- Gives a mechanical index finger the look and feel of skin.
- Datum: the cover's root, on the finger's axis; distances run to the tip.
- Inside is a nylon core of 11 mm diameter, with a 9.6 mm neck over the first 1.5 mm. Its hinges are at 8.5 and 28.5 mm. From 39.5 mm it tapers to a round end at 60 mm.
- Both hinges bend by 90 degrees. Their return springs give only 1.9 and 1.4 N mm when straight, so the cover must hardly resist.
- The next finger limits the width to 13.5 mm at the root and 14.9 mm at 23 mm.
- A nail, 10 mm wide and 15 mm long, with a 3 mm peg enters from the back at 55.5 mm. The peg is glued into the core, so the nail stays when the cover comes off.
- A 1.5 mm hexagon key must reach a screw in the tip, 0.5 mm in front of the axis.
- It must come off and go on again without glue.
- Five are made a year.

The springs are weak, so over the hinges the cover must be soft and thin. I use tinted silicone of Shore A 10. From about 4.5 to 38 mm it is a loose skin only 0.65 mm thick, standing clear of the core.

It has to hold at both ends without glue. At the root a bead snaps into the core's neck. On the tip the bore is 0.3 mm narrower than the core and grips by stretch. The nail's peg passes through a 3 mm hole and buttons it on. To come off, the hole is stretched over the nail, to about 2.4 times its girth, which silicone this soft allows.

Outside it is 13.4 mm wide at the root and 14.6 mm at 23 mm, just inside its neighbour's limits. It is 63.5 mm long and reaches 3.5 mm past the core's end, with about 3 mm of soft material on the axis. A 0.6 mm pinhole there stretches to almost three times its size to let the key through, and closes round it. Shallow creases and a nail bed finish the look. Two of the creases lie in the thin skin and leave 0.5 mm of it.

Pressing it in a two-part mould round a core suits five a year, and silicone this soft stretches off the core in spite of the bead.

CAD program (build123d, mm):

```python
"""Index cover."""

import functools
import math
from build123d import *

LOOSE = 0.2  # of a printed or moulded fit
CASE_H = 15
KNUCKLE_Y = 68  # under the middle finger
FACET_ENDS = (-27, -15, -2, 12, 24.5)  # each knuckle stands on a flat of its own
MOTOR_Z = 9.2
THUMB_X = -22
THUMB_Y, THUMB_SPREAD = 37.6, 55
FINGER_Z = CASE_H / 2
FINGERS = {"index": (-21.8, 3.5), "middle": (-8.4, 0), "ring": (5.2, -4), "little": (18.7, -12)}  # x, fan
COVER_L = {"index": 63.5, "middle": 73, "ring": 65.5, "little": 55.5, "thumb": 62}
NAIL_OUT = {"index": 3.5, "middle": 1.5, "ring": 3, "little": 2.5, "thumb": 2}
LINK_L = {"index": 20, "middle": 23, "ring": 20, "little": 17}
SPLAY = {"index": -7, "middle": -2, "ring": 3, "little": 10}  # each finger is rolled about its length, so that neighbours part as they bend
COVER_GAP, THUMB_COVER_AT = 3, 19.6
BASE_AT, THUMB_JOINT_AT = 11.5, 29
NECK_D, NECK_L = 9.6, 1.5  # the bead at a cover's root lies in it, behind the core's shoulder
CORE_D, CORE_TIP_R, CORE_TIP_IN, CORE_STRAIGHT = 11, 4, 3.5, 11
CORD_SCREW_Z = 0.5
PINHOLE = 0.6
THIN_WALL, THIN_FROM, THIN_RAMP = 0.65, 3, 1.5  # over its joints a cover is a thin, loose skin
STRETCH = 0.3  # the cover, of Shore A 10, is so much narrower than the core
SKIN_SHAFT = [(0, 13.4, 13), (9, 14, 13.2), (23, 14.6, 13.5)]  # from the root: place, width, thickness
SKIN_TIP = [  # from the tip: place, width, back, front
    (22, 14.2, -6.5, 6.7), (16, 13.9, -6.3, 6.8), (11, 13.6, -6.1, 6.6), (7, 13.1, -5.9, 5.6), (4, 12.1, -5.8, 4.1),
    (2, 10.4, -5.6, 2.4), (0.8, 7.8, -5.1, 0.7), (0.2, 4.4, -4.1, -0.9), (0, 1.6, -3.1, -2),
]
CREASES = (0.36, 0.4, 0.66)  # along the cover, as parts of its length
CREASE_R, CREASE_DEEP, CREASE_SWEEP = 3, 0.15, 10
NAIL_W, NAIL_L, NAIL_T, NAIL_R, NAIL_Z, NAIL_ROOT_R, NAIL_EDGE_R = 10, 15, 1, 6, -0.5, 4, 4.5
NAIL_PEG_D = 3
NAIL_PEG_AT = 3.5


def sin(degrees):
    return math.sin(math.radians(degrees))


def cos(degrees):
    return math.cos(math.radians(degrees))


def knuckle_line(x):
    """The y of the case's knuckle edge at x."""
    y, middle = KNUCKLE_Y, FINGERS["middle"][0]
    for (_, fan), x0, x1 in zip(FINGERS.values(), FACET_ENDS, FACET_ENDS[1:]):
        y += (min(max(x, x0), x1) - min(max(middle, x0), x1)) * sin(fan) / cos(fan)
    return y


FACET = {f: Pos(x, knuckle_line(x), FINGER_Z) * Rot(0, 0, fan) for f, (x, fan) in FINGERS.items()}
SEAT = {f: FACET[f] * Rot(0, SPLAY[f], 0) for f in FINGERS}
SEAT["thumb"] = Pos(THUMB_X, THUMB_Y, MOTOR_Z) * Rot(0, 0, THUMB_SPREAD) * Rot(0, 90, 0)
COVER_AT = {**{f: COVER_GAP for f in FINGERS}, "thumb": THUMB_COVER_AT}
TIP_AT = {**{f: BASE_AT + LINK_L[f] for f in FINGERS}, "thumb": THUMB_JOINT_AT}
NAIL_AT = {d: COVER_AT[d] + COVER_L[d] + NAIL_OUT[d] - NAIL_L + NAIL_PEG_AT for d in SEAT}
CORE_END = {d: COVER_AT[d] + COVER_L[d] - CORE_TIP_IN - TIP_AT[d] for d in SEAT}  # from the last pin
DOWN = (Align.CENTER, Align.CENTER, Align.MAX)
ALONG_Y = (-90, 0, 0)  # turns +z to +y


def core_section(digit, start, less=0):
    """Half section of a digit's core from start to its round end, measured from the last pin."""
    end, r, tip = CORE_END[digit], (CORE_D - less) / 2, CORE_TIP_R - less / 2
    with BuildSketch() as sketch:
        with BuildLine():
            Polyline((0, end - less / 2), (0, start), (r, start), (r, CORE_STRAIGHT), (tip, end - CORE_TIP_R))
            RadiusArc((tip, end - CORE_TIP_R), (0, end - less / 2), -tip)
        make_face()
    return sketch.sketch


def nail_outline(more=0):
    with BuildSketch() as sketch:
        with Locations((0, NAIL_L / 2 - NAIL_PEG_AT)):
            Rectangle(NAIL_W + 2 * more, NAIL_L + 2 * more)
        fillet(sketch.vertices().group_by(Axis.Y)[0], NAIL_ROOT_R + more)
        fillet(sketch.vertices().group_by(Axis.Y)[-1], NAIL_EDGE_R + more)
    return Pos(0, 0, NAIL_Z - NAIL_R / 2) * sketch.sketch


@functools.cache
def nail_bed():
    with BuildPart() as bed:
        extrude(nail_outline(LOOSE / 2), -NAIL_R)
        with Locations((0, 0, NAIL_Z)):
            Cylinder(NAIL_R - NAIL_T, 2 * NAIL_L, rotation=ALONG_Y, mode=Mode.SUBTRACT)
    return bed.part


@functools.cache
def crease():
    """A shallow fold across the front of a cover."""
    with BuildPart() as fold:
        with BuildSketch(Plane.YZ.rotated((0, -30, 0))), Locations((0, CREASE_SWEEP + CREASE_R)):
            Circle(CREASE_R)
        revolve(axis=Axis.Y, revolution_arc=60)
    return fold.part


def even(rows, count=28):
    """Sections at even steps along the outline, on curves that pass through the given rows without overshooting them."""
    steps = [math.hypot(b[0] - a[0], (b[1] - a[1]) / 2) for a, b in zip(rows, rows[1:])]
    rates = [[(v - u) / h for u, v in zip(a, b)] for a, b, h in zip(rows, rows[1:], steps)]
    slopes = [rates[0], *([2 * p * q / (p + q) if p * q > 0 else 0 for p, q in zip(a, b)] for a, b in zip(rates, rates[1:])), rates[-1]]
    for i in range(count):
        s, k = i * sum(steps) / (count - 1), 0
        while k < len(steps) - 1 and s > steps[k]:
            s, k = s - steps[k], k + 1
        t, h = s / steps[k], steps[k]
        yield [(1 + 2 * t) * (1 - t) ** 2 * a + t * (1 - t) ** 2 * h * p + t * t * (3 - 2 * t) * b + t * t * (t - 1) * h * q for a, b, p, q in zip(rows[k], rows[k + 1], slopes[k], slopes[k + 1])]


def skin_rows(digit):
    return [(y, w, -t / 2, t / 2) for y, w, t in SKIN_SHAFT] + [(COVER_L[digit] - y, *row) for y, *row in SKIN_TIP]


@functools.cache
def skin(digit):
    """The outside of a cover, from its root at y = 0, with creases and nail bed."""
    length = COVER_L[digit]
    with BuildPart() as solid:
        for y, width, back, front in even(skin_rows(digit)):
            with BuildSketch(Plane.XZ.offset(-y)), Locations((0, (back + front) / 2)):
                Ellipse(width / 2, (front - back) / 2)
        loft()
        for part in CREASES:
            add(Pos(0, length * part, SKIN_SHAFT[-1][2] / 2 - CREASE_DEEP - CREASE_SWEEP) * crease(), mode=Mode.SUBTRACT)
        add(Pos(0, NAIL_AT[digit] - COVER_AT[digit], 0) * nail_bed(), mode=Mode.SUBTRACT)
    return solid.part


@functools.cache
def cover_room(digit):
    """The inside of a cover: the bead, a seat on the root's shoulder, a wide room over the joints, a stretch fit on the tip, and the pinhole to the cord's screw."""
    last, bore = TIP_AT[digit] - COVER_AT[digit], CORE_D - STRETCH
    end = last + CORE_STRAIGHT
    wide = [(y, width - 2 * THIN_WALL, back + THIN_WALL, front - THIN_WALL) for y, width, back, front in even(skin_rows(digit), 56) if THIN_FROM + THIN_RAMP < y < end - THIN_RAMP]
    start, finish = [(y, bore - LOOSE, (LOOSE - bore) / 2, (bore - LOOSE) / 2) for y in (THIN_FROM, end)]
    with BuildPart() as room:
        for y, width, back, front in (start, *wide[:-1:3], wide[-1], finish):
            with BuildSketch(Plane.XZ.offset(-y)), Locations((0, (back + front) / 2)):
                Ellipse(width / 2, (front - back) / 2)
        loft(ruled=True)
        revolve(Pos(0, last, 0) * core_section(digit, NECK_L - last, STRETCH), Axis.Y)
        Cylinder(NECK_D / 2, 2 * NECK_L, rotation=ALONG_Y)
        with Locations((0, COVER_L[digit], CORD_SCREW_Z)):
            Cylinder(PINHOLE / 2, CORE_TIP_IN + CORE_TIP_R, rotation=ALONG_Y, align=DOWN)
    return room.part


digit = "index"

with BuildPart() as cover:
    add(skin(digit))
    add(cover_room(digit), mode=Mode.SUBTRACT)
    with Locations((0, NAIL_AT[digit] - COVER_AT[digit], 0)):
        Cylinder(NAIL_PEG_D / 2, CORE_D, align=DOWN, mode=Mode.SUBTRACT)

result = cover.part
```
